The base carries a robot's waist and houses the cables that let it turn ±170°. Datum: centre of the mounting face, z up, y forward; mm.

- Pedestal: four M16 on 340 square; 10 mm pins at (158, 122) and (−158, −122).
- Waist reducer output: Ø118, face at z 134. Nine M10 on a 78 circle, at 90°, 210° and 330°, each ±32° and 0°, tightened from below. 8 mm pin at (0, −39). Old grease leaves at the centre.
- Turntable: underside at z 186. Its Ø15 stop pin circles at radius 175, tip at z 177.
- Cable bundles Ø20 and Ø26 loop at radii 102 and 131. Their M5 clamp sits at radius 115, 135°, z 46, and must be reachable in service.
- Cable tray: six M5 at radius 121.5; 120, 70, 20, −35, −85, −145°.
- Connector panel: 220 × 164, at y −226; M4 at x 0 and ±103, z 20 and 163.
- Loads: 1,030 N m turning, 1,600 N m tilting.
- Dusty hall; 300 a year.

Cables must circle the reducer while its screws stay reachable from below. That gives a drum with a hollow cone inside, cast in iron with two cores.

The drum's wall is 9 mm. The cone narrows from radius 100 at the floor to 66, and its roof is 20 mm thick under the screw heads. A drilled way leads grease from the centre out through the cone's side, and a pipe carries it on through the drum. The pipe's hole in the drum is 15.5 mm, because the 15 mm cutter that faces the pipe's seat on the cone must pass through it; a hole of 14.5 mm, enough for the 14 mm pipe, would stop the cutter. The pipe's 17 mm hexagon covers the hole from outside, on sealant.

The drum ends at z 184, 2 mm below the turntable. Left open, that gap would let the hall's dust in to the cables and connectors all round. So a felt ring, 5 mm wide and 3 mm thick, is glued to the drum's rim at radius 155. It rubs on the turntable's underside, which presses it down to 2 mm. The connector box is 174 high, so the stop pin passes 3 mm over it. A 30 mm wide block on the box rises to z 184 and meets the pin at 180° − asin(22.5 / 175) = 172.6°, just past the travel. The box's inside corners under that roof have a 30 mm radius.

A window of about 113 × 94 mm in the drum, at 135°, opens on the cable clamp. Four corner lugs spread the M16 screws to the 340 square, outside the drum. They also have M12 threads for lifting eyes. The plate is 18 mm thick and an eye's shank 20.5 mm long, so on the pedestal a bare eye would stop 2.5 mm short of its seat and could bend under a slanting pull. Each eye therefore gets a steel washer under its collar, 3 mm thick and 30 mm across like the collar, and its shank ends 0.5 mm above the pedestal.

CAD program (CadQuery, mm):

```python
"""Base."""

import math
import cadquery as cq

LEAD = 0.5  # lead-in chamfer of bores and spigots
JOINT_PIN = (8, 16, 8)
PITCH = {3: 0.5, 4: 0.7, 5: 0.8, 6: 1, 8: 1.25, 10: 1.5, 12: 1.75, 16: 2, 20: 2.5}
CLEAR = {3: 3.4, 4: 4.5, 5: 5.5, 6: 6.6, 8: 9, 10: 11, 16: 18}
TAP_DRILL = {3: 2.5, 4: 3.3, 5: 4.2, 6: 5, 8: 6.8, 10: 8.5, 12: 10.2, 16: 14, 20: 17.5}
DRILL_POINT = 140
RUN_ON = 2.5  # pitches of drilled hole under a blind thread
WAYS = {"-Y": ((0, -1, 0), (1, 0, 0)), "+Z": ((0, 0, 1), (1, 0, 0)), "-Z": ((0, 0, -1), (1, 0, 0))}


def facing(way, x=0, y=0, z=0):
    """The plane through a point that looks along an axis; on upright planes the second coordinate is height."""
    return cq.Plane(origin=(x, y, z), xDir=WAYS[way][1], normal=WAYS[way][0])


def polar(r, angle):
    return r * math.cos(math.radians(angle)), r * math.sin(math.radians(angle))


def radial(r, angle, z=0):
    """The plane that looks away from the z axis at that angle; its second coordinate is height."""
    return cq.Plane(origin=(*polar(r, angle), z), xDir=(*polar(1, angle + 90), 0), normal=(*polar(1, angle), 0))


def corners(x, y, centre=(0, 0)):
    return [(centre[0] + i * x, centre[1] + j * y) for i, j in ((1, 1), (-1, 1), (-1, -1), (1, -1))]


def triples(pcd, start):
    """Nine screws in three groups, between the crankshafts of a cycloidal reducer."""
    return [polar(pcd / 2, start + 120 * k + a) for k in range(3) for a in (-32, 0, 32)]


def spun(points):
    return cq.Workplane("XZ").polyline(points).close().revolve(360, (0, 0, 0), (0, 1, 0))


def holes(plane, spots, d, depth, kind="clear", blind=False, sink=None, pitch=None):
    """Cutters of like holes below a plane. kind: clear, tap or ream; sink: diameter and height of the spot face above the plane."""
    if sink:
        points = [(0, sink[1]), (sink[0] / 2, sink[1]), (sink[0] / 2, 0), (d / 2, 0)]
    else:
        points = [(0, 1), (d / 2, 1)]
    if not blind:
        points += [(d / 2, -depth - 0.5), (0, -depth - 0.5)]
    else:
        drill, drilled = d, depth  # the drill's diameter and the depth it reaches in full
        points.append((d / 2, -depth))
        if kind == "tap":
            drill = d - pitch if pitch else TAP_DRILL[d]
            drilled = depth + RUN_ON * (pitch or PITCH[d])
        elif kind == "ream":
            drill = round(d - 0.2, 1)
            drilled = depth + 1
        if kind != "clear":
            points += [(drill / 2, -depth), (drill / 2, -drilled)]
        points.append((0, -drilled - drill / 2 / math.tan(math.radians(DRILL_POINT / 2))))
    cutter = spun(points).val()
    return cq.Workplane(plane).pushPoints(spots).eachpoint(lambda seat: cutter.moved(seat), True)


def zero_hole(plane):
    """One of an axis's two holes, which a two-pin gauge enters when the axis stands at zero"""
    return holes(plane, [(0, 0)], 3, 2.5, blind=True)


def plug_thread(plane, spots=((0, 0),), sunk=3):
    """The seat of a screw plug M10 x 1, at the mouth of a drilled way."""
    return holes(plane, list(spots), 10, 10, "tap", True, (15, sunk), 1)


OUT_D, OUT_Z, OUT_PCD, OUT_START, OUT_DOWEL = 118, 36, 78, 30, 8  # output of the waist's cycloidal reducer
JOINT_DOWEL_L, GREASE_SUMP, GREASE_WAY = JOINT_PIN[1], 10, 8  # half of the dowel stands in the output; grease leaves through the output's middle
LEG_PITCH = 340
BOLT_AT, DOWEL_AT = LEG_PITCH / 2, (158, 122)
DRUM_R, DRUM_TOP_R, DRUM_H, DRUM_WALL = 161, 158, 184, 9  # a felt ring, 5 wide and 3 thick, is glued to the rim at radius 155 and keeps dust out
SKIRT_R, SKIRT_H = 174, 34
PLATE_R, PLATE_T, PLATE_EDGE, LUG_R, LUG_ROOT, LUG_BLEND = 180, 18, 3, 40, 66, 30
BOX_W, BOX_H, BOX_Y, BOX_CHAMFER, BOX_RIM = 226, 174, -226, 8, 12
WINDOW_W, WINDOW_H, WINDOW_Z = 190, 128, 92  # behind the panel
BOX_ROOM_R = (10, 30)  # corners inside the box, at its floor and under its roof, which carries the waist's stop
FLOOR_T, CONE_R, CONE_TOP_R, CONE_ROOF = 10, 100, 66, 22  # the cone that carries the waist reducer
J1_SEAT_Z = 170
J1_OUT_Z = J1_SEAT_Z - OUT_Z
CONE_H = J1_OUT_Z + 5
MARK_W, MARK_L, MARK_Y = 30, 30, -170  # the block on the connector box: the waist's stop and zero mark
BOX_BOSS, LIFT_AT = (-88, -205, 16, 3), 146  # place, diameter and height of the boss on the box; the lifting threads in the lugs
PANEL_SCREWS = [(x, z) for x in (-103, 0, 103) for z in (20, 163)]
DRAIN_ANGLE, DRAIN_Z, DRAIN_PIPE = 30, J1_OUT_Z - 10, (14, 100)  # the waist's old grease leaves by a pipe, which passes between the two runs of the harness loop
CLAMP = (56, 24, 30)
CLAMP_R = 115
CLAMP_RIB = 16
TRAY_R = (93, 146)
TRAY_TOP = 46
TRAY_POST_R = 121.5
TRAY_POST_ANGLES = (120, 70, 20, -35, -85, -145)
LOOP_START = 135
SERVICE_R, SERVICE_ARC, SERVICE_SCREW_ARC, SERVICE_Z = 157, 50, 44, (40, 158)
SERVICE_LAP = 12
SERVICE_CORNER = 6
BASE_PILOT = spun([(0, CONE_H), (OUT_D / 2 + LEAD, CONE_H), (OUT_D / 2, CONE_H - LEAD), (OUT_D / 2, J1_OUT_Z), (0, J1_OUT_Z)])
BASE_BOLTS = holes(facing("+Z", z=PLATE_T - 2), corners(BOLT_AT, BOLT_AT), CLEAR[16], PLATE_T - 2, sink=(40, 3))
BASE_DOWELS = holes(facing("+Z", z=PLATE_T), corners(*DOWEL_AT), 10, PLATE_T, "ream")
J1_OUT_HOLES = holes(facing("-Z", z=J1_OUT_Z - 20), triples(OUT_PCD, OUT_START), CLEAR[10], 20, sink=(22, 4))
J1_DOWEL = holes(facing("+Z", z=J1_OUT_Z), [polar(OUT_PCD / 2, -OUT_START - 60)], OUT_DOWEL, JOINT_DOWEL_L / 2 + 1, "ream", True)
J1_SUMP = holes(facing("+Z", z=J1_OUT_Z), [(0, 0)], GREASE_SUMP, 15, blind=True)
J1_DRAIN = plug_thread(radial(CONE_TOP_R - 0.5, DRAIN_ANGLE, DRAIN_Z))
J1_DRAIN_WAY = holes(radial(CONE_TOP_R - 0.5, DRAIN_ANGLE, DRAIN_Z), [(0, 0)], GREASE_WAY, CONE_TOP_R - 2, blind=True)
J1_DRAIN_HOLE = holes(radial(DRUM_R - 1, DRAIN_ANGLE, DRAIN_Z), [(0, 0)], DRAIN_PIPE[0] + 1.5, DRUM_WALL + 2)  # the 15 mm cutter for the pipe's seat passes through it
LIFT_THREADS = holes(facing("+Z", z=PLATE_T), corners(LIFT_AT, LIFT_AT), 12, PLATE_T, "tap")  # for four eye bolts DIN 580 M12, each on a 3 mm washer; the robot is lifted with its arm folded over the base
BASE_ZERO = zero_hole(facing("-Y", y=MARK_Y - MARK_L / 2, z=(BOX_H + DRUM_H) / 2))
PANEL_THREADS = holes(facing("-Y", y=BOX_Y), PANEL_SCREWS, 4, 8, "tap", True)
BASE_CLAMP_THREAD = holes(facing("+Z", z=TRAY_TOP), [polar(CLAMP_R, LOOP_START)], 5, 13, "tap", True)
TRAY_THREADS = holes(facing("+Z", z=FLOOR_T), [polar(TRAY_POST_R, angle) for angle in TRAY_POST_ANGLES], 5, FLOOR_T, "tap")
EARTH_LUG = (14, 20, 2)  # width, depth and spot face of the lugs for the earth leads
EARTH_AT, EARTH_Y = (45, 146), BOX_Y + BOX_RIM + 14
BASE_EARTH = holes(facing("-Y", y=EARTH_Y), [EARTH_AT], 5, 9, "tap", True, (EARTH_LUG[0] + 4, EARTH_LUG[2]))
SERVICE_THREADS = [holes(radial(SERVICE_R, LOOP_START + side * SERVICE_SCREW_ARC / 2), [(0, SERVICE_Z[0] + 8), (0, SERVICE_Z[1] - 8)], 4, DRUM_WALL, "tap") for side in (1, -1)]


def base_skin():
    reach = BOLT_AT * math.sqrt(2)
    lean = math.degrees(math.atan2(LUG_ROOT - LUG_R, reach - DRUM_R))
    flank = polar(LUG_R, 90 - lean)
    lug = [(DRUM_R - 10, -LUG_ROOT - 3), (reach + flank[0], -flank[1]), (reach + flank[0], flank[1]), (DRUM_R - 10, LUG_ROOT + 3)]
    plate = (
        cq.Sketch()
        .circle(PLATE_R)
        .push([cq.Location(cq.Vector(0, 0, 0), cq.Vector(0, 0, 1), angle) for angle in (45, 135, 225, 315)])
        .polygon([*lug, lug[0]])
        .reset()
        .push(corners(BOLT_AT, BOLT_AT))
        .circle(LUG_R)
        .reset()
        .push([(0, -BOLT_AT)])
        .rect(2 * BOLT_AT, 2 * LUG_R)
        .reset()
        .clean()
        .vertices()
        .filter(lambda v: abs(math.hypot(v.X, v.Y) - PLATE_R) < 0.01 and abs(v.Y) > 1)
        .fillet(LUG_BLEND)
        .reset()
    )
    skin = cq.Workplane("XY").placeSketch(plate).extrude(PLATE_T, taper=2).faces(">Z").edges().fillet(PLATE_EDGE)

    drum = spun([(0, 0), (SKIRT_R, 0), (SKIRT_R, PLATE_T), (DRUM_R, SKIRT_H), (DRUM_TOP_R, DRUM_H), (0, DRUM_H)])

    # connector box, drafted, with a splayed foot
    w, top = BOX_W / 2, BOX_W / 2 - 3
    half = [(w + 9, 0), (w + 8, PLATE_T), (w, PLATE_T + 10), (top, BOX_H - BOX_CHAMFER), (top - BOX_CHAMFER, BOX_H)]
    box = (
        cq.Workplane("XZ", origin=(0, BOX_Y, 0))
        .polyline([*half, *[(-x, z) for x, z in half[::-1]]])
        .close()
        .extrude(BOX_Y + 80)
    )
    mark = (
        cq.Workplane("XY", origin=(0, MARK_Y, BOX_H))
        .placeSketch(cq.Sketch().rect(MARK_W, MARK_L).vertices().fillet(3).reset())
        .extrude(DRUM_H - BOX_H, taper=3)
    )
    boss = cq.Workplane("XY", origin=(*BOX_BOSS[:2], BOX_H)).circle(BOX_BOSS[2] / 2).extrude(BOX_BOSS[3], taper=10)
    return skin.union(drum).union(box).union(mark).union(boss)


def base_room():
    """The ring in which the harness loops, and the inside of the connector box"""
    points = [
        (CONE_R, FLOOR_T),
        (DRUM_R - DRUM_WALL, FLOOR_T),
        (DRUM_TOP_R - DRUM_WALL, DRUM_H),
        (DRUM_TOP_R - DRUM_WALL, DRUM_H + 5),
        (0, DRUM_H + 5),
        (0, CONE_H),
        (CONE_TOP_R, CONE_H),
        (CONE_TOP_R, J1_OUT_Z - CONE_ROOF),
    ]
    section = cq.Sketch().polygon([*points, points[0]]).vertices("<Y").fillet(6).reset()
    room = cq.Workplane("XZ").placeSketch(section).revolve(360, (0, 0, 0), (0, 1, 0))

    box = (
        cq.Sketch()
        .rect(BOX_W - 24, BOX_H - 22)
        .vertices("<Y")
        .fillet(BOX_ROOM_R[0])
        .reset()
        .vertices(">Y")
        .fillet(BOX_ROOM_R[1])
        .reset()
    )
    inside = (
        cq.Workplane("XZ", origin=(0, BOX_Y + BOX_RIM, WINDOW_Z - 4))
        .placeSketch(box)
        .extrude(BOX_Y + BOX_RIM + CONE_R)
    )
    window = (
        cq.Workplane("XZ", origin=(0, BOX_Y - 5, WINDOW_Z))
        .placeSketch(cq.Sketch().rect(WINDOW_W, WINDOW_H).vertices().fillet(8).reset())
        .extrude(-BOX_RIM - 10)
    )
    # the rib that carries the clamp
    rib = (
        cq.Workplane("XY")
        .box(CLAMP[0] + 24, CLAMP_RIB, TRAY_TOP, centered=(True, True, False))
        .rotate((0, 0, 0), (0, 0, 1), LOOP_START)
        .translate((*polar(CLAMP_R, LOOP_START), 0))
    )
    # the earth lug hangs from the box's roof
    x, z = EARTH_AT
    lug = (
        cq.Workplane("XZ", origin=(x, EARTH_Y - EARTH_LUG[2], (z + BOX_H) / 2))
        .slot2D(BOX_H - z + EARTH_LUG[0], EARTH_LUG[0], 90)
        .extrude(-EARTH_LUG[1])
    )
    return room.union(inside).union(window).cut(rib).cut(lug)


def base_underside():
    """The hollow of the cone, through which the waist's output screws are reached"""
    points = [(0, -5), (CONE_R - 8, -5), (CONE_R - 8, 0), (CONE_TOP_R - 9, J1_OUT_Z - CONE_ROOF), (0, J1_OUT_Z - CONE_ROOF)]
    section = cq.Sketch().polygon([*points, points[0]]).vertices(">XY").fillet(5).reset()
    return cq.Workplane("XZ").placeSketch(section).revolve(360, (0, 0, 0), (0, 1, 0))


def drum_patch(r0, r1, inset=0, corner=SERVICE_CORNER):
    """The service cover's outline, less an inset, between two radii."""
    arc, (low, high) = SERVICE_ARC - 2 * math.degrees(inset / SERVICE_R), SERVICE_Z
    return (
        cq.Workplane("XZ")
        .polyline([(r0, low + inset), (r1, low + inset), (r1, high - inset), (r0, high - inset)])
        .close()
        .revolve(arc, (0, 0, 0), (0, 1, 0))
        .edges("%LINE and #Z")
        .fillet(corner)
        .rotate((0, 0, 0), (0, 0, 1), LOOP_START - arc / 2)
    )


def service_window():
    """The window and the sunk seat of its cover"""
    return drum_patch(TRAY_R[1], DRUM_R + 2, SERVICE_LAP, 12).union(drum_patch(SERVICE_R, DRUM_R + 2, -1))


base = base_skin().cut(base_room()).cut(base_underside()).cut(service_window()).cut(BASE_PILOT)
for pattern in (BASE_BOLTS, BASE_DOWELS, LIFT_THREADS, J1_OUT_HOLES, J1_DOWEL, J1_SUMP, J1_DRAIN, PANEL_THREADS, BASE_CLAMP_THREAD, TRAY_THREADS, BASE_EARTH, J1_DRAIN_HOLE, BASE_ZERO, *SERVICE_THREADS, J1_DRAIN_WAY):
    base = base.cut(pattern)

result = base
```
